One slow shaft throws two breakers in turn, never both. This cam lifts the ball on each breaker's arm; an upper cam pushes it down again. Heights are from the motor bridge.

- Spindle: 10 mm hexagon. A 3 x 16 mm cross pin at 5 mm carries the cam.
- Balls: 5.5 mm steel, 27.5 mm either side of the axis, 6.8 mm toward the load and 15.9 mm high when off. Each must rise 9.2 mm.
- Upper cam: stands on this one at 19.5 mm, one way only. It starts pushing 58° after the raised ball's mid-dwell.
- Limit levers, left and right: tips 12.7 mm out, 2.4 to 6 mm high. They switch at 15.1 mm, each while the ball on its side is up.
- Switches and screws: up to 9 mm high, beyond 17 mm radius.
- Circuit boards: 31.3 mm out.

Anticlockwise at 10 rpm, greased, up to 2.35 N m. 30,000 a year.

A single hump can lift only one of two balls on opposite sides; the upper cam holds the other down. The cam is injection moulded in acetal, which slides well on greased steel balls and takes this shape without machining.

- **Plate:** 61 mm across, about 2 mm past the balls' centres and 0.8 mm short of the boards. It is 3 mm thick along the axis throughout, for even moulding.
- **Ramp:** it rises 9.2 mm between 7.9 and 26.2 mm from the axis, a slope of 27°. Where the upper cam starts to push, this one has already dropped more than 5 mm, so the ball isn't pinched.
- **Ring below the plate:** 25.2 mm across with 1.6 mm walls. Its lobe reaches 16.4 mm, 1.3 mm past the switching point. It trails the hump's middle by 12°, because a lever switches before the lobe's peak.
- **Hub:** a half-round groove seats on the cross pin, and a key on top sets the upper cam's angle.

The model, in CadQuery:

```python
"""Lower cam, about the spindle's axis. z = 0 lies 51 mm below the top of the motor bridge, and -y points toward the load."""

from math import atan2, cos, radians, sin, tan
import cadquery as cq

DRAFT = 0.5
DECK = 11
TOP = 95
HEX = 10
SPINDLE_Z = 52
CROSS_PIN_Z = 56
CAM_D, CAM_T, HUB_D, KEY = 61, 3, 17, (5.6, 7.8, 1.2, 2)  # by a key on each hub, cams and handle go together one way only
RAMP = (7.9, 26.2)
TRACK_PLAY = 0.8  # the track stops short of off, and springs take the toggles on to their own stops
RING_R, LOBE_R, LOBE_D, LOBE_LAG = 12.6, 16.4, 10, 12  # the lobe stops the motor with either ball well on the hump
BALL_D = 5.5
LEVER = 8.2
SWING = 68
TOGGLE = (-9, 60.5)


def polar(radius, angle):
    return radius * cos(radians(angle)), radius * sin(radians(angle))


TOGGLE_Z = DECK + TOGGLE[1]
LIFT = 2 * LEVER * sin(radians(SWING / 2))
BALL_Z = TOGGLE_Z - LIFT / 2
HUMP = LIFT  # the whole swing, so that the links pass dead centre in spite of the drive's play
UPPER_CAM_Z = BALL_Z + BALL_D / 2 + TRACK_PLAY


def key(z):
    """The key on a cam's hub."""
    inner, outer, half, height = KEY
    return cq.Workplane("XY", origin=((inner + outer) / 2, 0, z)).box(
        outer - inner, 2 * half, height, centered=(True, True, False)
    )


def below_track(ramp, above):
    """All below a face so far above the path of the balls: a flat, a ramp, and the hump toward -y."""
    shift = above * tan(atan2(HUMP, ramp[1] - ramp[0]) / 2)
    y1, z1 = -ramp[1] + shift, BALL_Z + HUMP + above
    y2, z2 = -ramp[0] + shift, BALL_Z + above
    return (
        cq.Workplane("YZ")
        .polyline([(-CAM_D, 0), (-CAM_D, z1), (y1, z1), (y2, z2), (CAM_D, z2), (CAM_D, 0)])
        .close()
        .extrude(CAM_D, both=True)
        .edges(cq.selectors.NearestToPointSelector((0, y1, z1)))
        .fillet(4 + above)
        .edges(cq.selectors.NearestToPointSelector((0, y2, z2)))
        .fillet(4 - above)
    )


def drafted_disc(d, centre, height, draft):
    """A round boss or pocket from the ring's foot upwards, widening by the draft."""
    x, y = centre
    return cq.Workplane(
        obj=cq.Solid.makeCone(d / 2, d / 2 + height * tan(radians(draft)), height, cq.Vector(x, y, SPINDLE_Z))
    )


under = BALL_Z - BALL_D / 2 - CAM_T
track = below_track(RAMP, -BALL_D / 2)

# ring, whose lobe presses the limit switches
wall = 1.6
ring_h = BALL_Z - SPINDLE_Z + 2
lobe = polar(LOBE_R - LOBE_D / 2, -90 - LOBE_LAG)
ring = (
    drafted_disc(2 * RING_R, (0, 0), ring_h, 2 * DRAFT)
    .union(drafted_disc(LOBE_D, lobe, ring_h, 2 * DRAFT))
    .cut(drafted_disc(2 * RING_R - 2 * wall, (0, 0), ring_h, -2 * DRAFT))
    .cut(drafted_disc(LOBE_D - 2 * wall, lobe, ring_h, -2 * DRAFT))
    .intersect(track)
)

plate = track.cut(track.translate((0, 0, -CAM_T))).intersect(
    cq.Workplane("XY").circle(CAM_D / 2).extrude(TOP)
)

slope = tan(radians(DRAFT))
hub = (
    cq.Workplane("XZ")
    .polyline([
        (0, CROSS_PIN_Z),
        (HUB_D / 2 - (under + 1 - CROSS_PIN_Z) * slope, CROSS_PIN_Z),
        (HUB_D / 2, under + 1),
        (HUB_D / 2 - (UPPER_CAM_Z - under - 1) * slope, UPPER_CAM_Z),
        (0, UPPER_CAM_Z),
    ])
    .close()
    .revolve(360, (0, 0, 0), (0, 1, 0))
)

socket_h = UPPER_CAM_Z - CROSS_PIN_Z
flat = HEX / 2 + 0.05
socket = (
    cq.Workplane("XY", origin=(0, 0, CROSS_PIN_Z))
    .polygon(6, 2 * flat / cos(radians(30)))
    .workplane(offset=socket_h)
    .polygon(6, 2 * (flat + socket_h * slope) / cos(radians(30)))
    .loft(ruled=True)
    .rotate((0, 0, 0), (0, 0, 1), 30)
)

# seat on the cross pin
seat = cq.Workplane("YZ", origin=(0, 0, CROSS_PIN_Z)).circle(1.5).extrude(HUB_D / 2, both=True)

result = ring.union(plate).union(hub).cut(socket).cut(seat).union(key(UPPER_CAM_Z))
```
